A sweeper's brush arm tilts about a level 12 mm pivot, from 8° down to 1° up, and this piece is one side of the steel bracket that tilts with it, carrying a plain bush of 14 mm outside diameter. Measured from the pivot, an upright 40 mm steel tube that holds the arm is centred 140 mm ahead and lies against the piece's inner face, a steel top plate rests on it 42 mm up, and a fixed chassis rail lies 186 to 226 mm ahead with its underside 30 mm down. When the brush bounces, the bracket must meet that rail at 1.5° up, with as much as 1,000 N on this piece alone; 400 are needed a year, outdoors.

The piece joins pivot, tube and top plate in one plane, so it is a flat plate: 8 mm S235, laser cut and welded to tube and top plate. The 14 mm bush hole is reamed on the finished bracket, in line with the opposite one, because welding moves the plates.

The front edge stands 162 mm ahead of the pivot. That backs the tube's full width and leaves 24 mm to the rail, about 20 with the arm fully down.

The stop is part of the outline. A finger reaches forward under the rail, its top edge sloped by 1.5° so that it meets the underside flat at the required angle. At rest the gap is about 5 mm.

The finger is 28 mm deep at its root. With 1,000 N at its tip, 50 mm out, the stress is 50,000 / 1,045 = 48 MPa. A 6 mm radius rounds the corner above its root, where the load pulls.

The model, in CadQuery:

```python
"""Carrier cheek, one side of the tilting bracket. Its finger reaches under the chassis rail, and stops the arm at 1.5 degrees up.
The pivot is at y = 285, z = 350; -y is ahead, z is up, and x = 0 is the middle of the plate's thickness."""

import math
import cadquery as cq

RAIL_W = 40
RAIL_Z = 320
PLATE = 8
FRONT_RAIL_Y = 79
MID_RAIL_Y = 360
LUG_REACH = 55
SWING = (295, 145)
LIFT = (MID_RAIL_Y - RAIL_W / 2 - LUG_REACH, 350)
CARRIER_TOP = 400
LIFT_STOP = 1.5


def sin(a):
    return math.sin(math.radians(a))


def cos(a):
    return math.cos(math.radians(a))


def lowered(point, pivot_at, angle):
    """Where a point (y, z) of a raised arm lies when the arm is so many degrees lower."""
    y, z = point[0] - pivot_at[0], point[1] - pivot_at[1]
    return (pivot_at[0] + y * cos(angle) - z * sin(angle), pivot_at[1] + y * sin(angle) + z * cos(angle))


SWING_TUBE_Z = (245, CARRIER_TOP - PLATE)
BUSH_HOLE = 14

top = SWING_TUBE_Z[1]
tip, root = (lowered((y, RAIL_Z), LIFT, LIFT_STOP) for y in (FRONT_RAIL_Y - 7, SWING[1] - 22))

# (y, z, corner radius)
finger = [(SWING[1] - 22, root[1], 6), (*tip, 3), (tip[0], tip[1] - 18, 8), (SWING[1] - 10, RAIL_Z - 34, 30), (SWING[1] + 30, RAIL_Z, 30)]
corners = [
    (SWING[1] - 22, top, 0),
    *finger,
    (LIFT[0] + 24, LIFT[1] - 24, 22),
    (LIFT[0] + 24, top - 10, 20),
    (LIFT[0] - 40, top, 0),
]

part = (
    cq.Workplane("YZ")
    .polyline([(y, z) for y, z, r in corners])
    .close()
    .moveTo(*LIFT)
    .circle(BUSH_HOLE / 2)
    .extrude(PLATE / 2, both=True)
)
for y, z, r in corners:
    if r:
        part = part.edges(cq.selectors.NearestToPointSelector((0, y, z))).fillet(r)

result = part
```
